- Two upright sheets carry a robot's camera head. They are only 2 mm thick and would sway sideways; this part stops that.
- Datum: the middle of the uprights' front edges, on the centre line. The edges are straight, parallel and 243 mm long.
- The uprights' outer faces are 176 mm apart. Each has three M4 threads, flush outside, 11 mm behind the edge: at the middle and 100 mm above and below.
- A computer, a router and their leads are between the uprights.
- Three leads, up to 5 mm thick, cross the plane of the edges, 51 mm to either side of the centre line and 29 to 54 above the middle; a thin fourth one crosses about 120 above it. They must stay free.
- Room: 7 mm in front of the edges and 7 outside each upright; other leads run beyond.
- Load: 250 N sideways at the uprights' top, 350 mm above their feet.
- Inside the robot's shell: out of the rain, but in damp outdoor air. 60 a year.

The sheets are stiff in their own plane and weak across it, so I tie them with a panel that works in shear. A channel does this in one piece: a web across the front, and two flanges that lap the uprights' outer faces, where a screwdriver reaches. It is 2 mm 5052, which bends well, laser-cut and folded twice.

The flanges' inner faces are 176 mm apart. The web stands 2.5 mm clear of the edges, so the screws set the fit. At 228 mm long, it leaves 14 mm beyond the end holes.

Two windows of 126 × 76 mm let the leads through and save weight. They leave three cross rails, the end ones 25 mm wide. The push gives at most 250 × 350 / 176 = 497 N along each flange, or 166 N a rail. At the rail's end, 166 N × 63 mm on 208 mm³ is 50 MPa. 5052-H32 yields at 160 MPa or more, so the windows leave strength enough.

CAD program (OpenSCAD, mm):

```openscad
// Brace, drawn lying down: from the middle of the uprights' front edges, y runs up along them and z to the front.

$fn = 96;
eps = 0.01;

SIDES = [-1, 1];
CLEAR_4 = 4.5;
UPRIGHT_X = 86;
UPRIGHT_T = 2;
UPRIGHT_R = 2;
// it keeps the uprights from swaying sideways
BRACE_L = 228;
BRACE_FLANGE = 26;
BRACE_GAP = 2.5;
BRACE_WINDOW = [126, 76];

x = UPRIGHT_X + 1.5 * UPRIGHT_T;
web = BRACE_GAP + UPRIGHT_T / 2;

module brace_holes() {
    for (s = SIDES, y = [-100, 0, 100])
        translate([s * (UPRIGHT_X + 2 * UPRIGHT_T), y, -11])
            rotate([0, s * 90, 0])
                children();
}

module drill(d, depth) {
    translate([0, 0, -depth - eps])
        cylinder(d = d, h = depth + 2 * eps);
}

// A rectangle from bottom to top, with its two upper corners rounded.
module arch(half_width, bottom, top, r) {
    hull() {
        for (s = SIDES)
            translate([s * (half_width - r), top - r])
                circle(r);
        translate([-half_width, bottom])
            square([2 * half_width, top - r - bottom]);
    }
}

// The section of a bent sheet, from its middle line and the inner bend radius.
module bent(thickness, radius) {
    bottom = web - BRACE_FLANGE;
    difference() {
        arch(x + thickness / 2, bottom, web + thickness / 2, radius + thickness);
        arch(x - thickness / 2, bottom - eps, web - thickness / 2, radius);
    }
}

module rectangle_rounded(size, r) {
    offset(r = r)
        square([size[0] - 2 * r, size[1] - 2 * r], center = true);
}

module brace() {
    difference() {
        rotate([90, 0, 0])
            linear_extrude(BRACE_L, center = true)
                bent(UPRIGHT_T, UPRIGHT_R);

        for (s = SIDES)
            translate([0, s * (BRACE_WINDOW[1] + 26) / 2, 0])
                linear_extrude(2 * web)
                    rectangle_rounded(BRACE_WINDOW, 20);

        brace_holes()
            drill(CLEAR_4, UPRIGHT_T);
    }
}

brace();
```
